A desktop robot works on circuit boards that an operator loads by hand. The board rides on a carrier that is lifted out and must return to the same place, so that taught points still hold.

Datum: the work plate's surface, midway between its two dowels.
- The dowels are 4 mm across, stand 6 mm high and are 133.25 mm apart.
- The board is 128 mm square and weighs about 0.15 kg with its components. It stands on four pillars with M3 studs, 6 mm long, on a 120 mm square centred on the datum.
- The pillars' seats are 20 mm above the plate.
- The carrier is lowered straight down by hand and held by its weight alone.
- Light enough for one hand; dry indoor use.
- 12 a year.

A solid block 20 mm high would be heavy and need much milling. Finned heat sink stock in 6063 has a flat 5 mm top and stands on its fins, so I only saw 150 mm off a section 140 mm wide.

Its two outer walls are 6.75 mm thick, and their centres lie 133.25 mm apart, right over the dowels. One wall gets a round hole of 4.05 mm, which fixes the place. The other gets a slot, 0.5 mm longer than it is wide, along the line between the two, which only stops the carrier from turning. Two round holes would jam on any small error in spacing. Both are 7 mm deep, so the carrier rests on the plate and not on the dowels, and both are made in one set-up.

Over two dowels of 4 mm, the carrier would also drop on turned by half a turn; every taught point would then miss, and the tool could strike a component. So the slot is made for a 3 mm dowel: it is 3.05 mm wide and 3.55 mm long, and won't go over a 4 mm one. I ask the work plate's designer to make the dowel under the slot 3 mm, as long as the other, with its hole in the plate to suit. Over the two 4 mm dowels of the brief, this carrier doesn't go on either way round.

The four M3 threads go through the 5 mm top into the gaps between fins, where the studs' ends have room. One side wall also has two M4 threads.

The part in build123d (millimetres):

```python
"""Work fixture."""

import math
from build123d import *

FIXTURE = (150, 140, 20)
FIXTURE_TOP = 5
FIN_PITCH = 10
FIN_GAP = 6.5
FIN_GAPS = 13
FIXTURE_HOLES = 120
FIXTURE_PIN_D, FIXTURE_PIN_L, FIXTURE_PIN_PLAY = 4, 12, 0.05  # the fixture drops over two dowels, so that taught points hold
FIXTURE_SLOT = 0.5  # the second dowel's hole is so much longer toward the first, and only keeps the fixture from turning
FIXTURE_SLOT_PIN_D = 3  # the second dowel is thinner, so that the fixture won't go on turned by half a turn
FIXTURE_WALL, FIXTURE_PIN_DEPTH = (FIXTURE[1] - FIN_PITCH * (FIN_GAPS - 1) - FIN_GAP) / 2, FIXTURE_PIN_L / 2 + 1
HIGH = (Align.CENTER, Align.CENTER, Align.MAX)
FLIP = Rot(180, 0, 0)


def half_section(points):
    """Half of a turned piece, as (diameter, z)."""
    with BuildSketch(Plane.XZ) as half:
        Polygon(*[(d / 2, z) for d, z in points], align=None)
    return half.sketch


def drilled(d, depth, angle=140):
    """A blind hole down from each location, with the drill's point."""
    point = d / 2 / math.tan(math.radians(angle / 2))
    add(Solid.revolve(half_section([(0, 0), (d, 0), (d, -depth), (0, -depth - point)]).face(), 360, Axis.Z), mode=Mode.SUBTRACT)


def ring(count, pcd, start=0):
    return [(pcd / 2 * math.cos(math.radians(start + 360 * k / count)), pcd / 2 * math.sin(math.radians(start + 360 * k / count))) for k in range(count)]


def corners(length, width=None):
    return [(x * length / 2, y * (width or length) / 2) for x, y in ((1, 1), (-1, 1), (-1, -1), (1, -1))]


FIXTURE_PINS = ring(2, FIXTURE[1] - FIXTURE_WALL, 90)


def fixture_section():
    """A stock heat sink section, bought by the metre."""
    with BuildSketch(Plane.YZ) as section:
        Rectangle(FIXTURE[1], FIXTURE[2], align=(Align.CENTER, Align.MIN))
        with GridLocations(FIN_PITCH, 0, FIN_GAPS, 1):
            RectangleRounded(FIN_GAP, 2 * (FIXTURE[2] - FIXTURE_TOP), 1, mode=Mode.SUBTRACT)
    return section.sketch


FIXTURE_SOCKET = FIXTURE_PIN_D + FIXTURE_PIN_PLAY


def fixture_slot():
    with BuildSketch() as slot:
        with Locations(FIXTURE_PINS[1]):
            SlotCenterToCenter(FIXTURE_SLOT, FIXTURE_SLOT_PIN_D + FIXTURE_PIN_PLAY, rotation=90)
    return slot.sketch


with BuildPart() as fixture:
    extrude(fixture_section(), amount=FIXTURE[0] / 2, both=True)
    with Locations(*corners(FIXTURE_HOLES)):
        Hole(3 / 2)
    with Locations(*[Pos(end * FIXTURE_HOLES / 2, -FIXTURE[1] / 2, FIXTURE[2] / 2) * Rot(90, 0, 0) for end in (1, -1)]):
        Cylinder(4 / 2, FIXTURE_WALL, align=HIGH, mode=Mode.SUBTRACT)
    with Locations(Pos(FIXTURE_PINS[0]) * FLIP):
        drilled(FIXTURE_SOCKET, FIXTURE_PIN_DEPTH)
    extrude(fixture_slot(), amount=FIXTURE_PIN_DEPTH, mode=Mode.SUBTRACT)

result = fixture.part
```
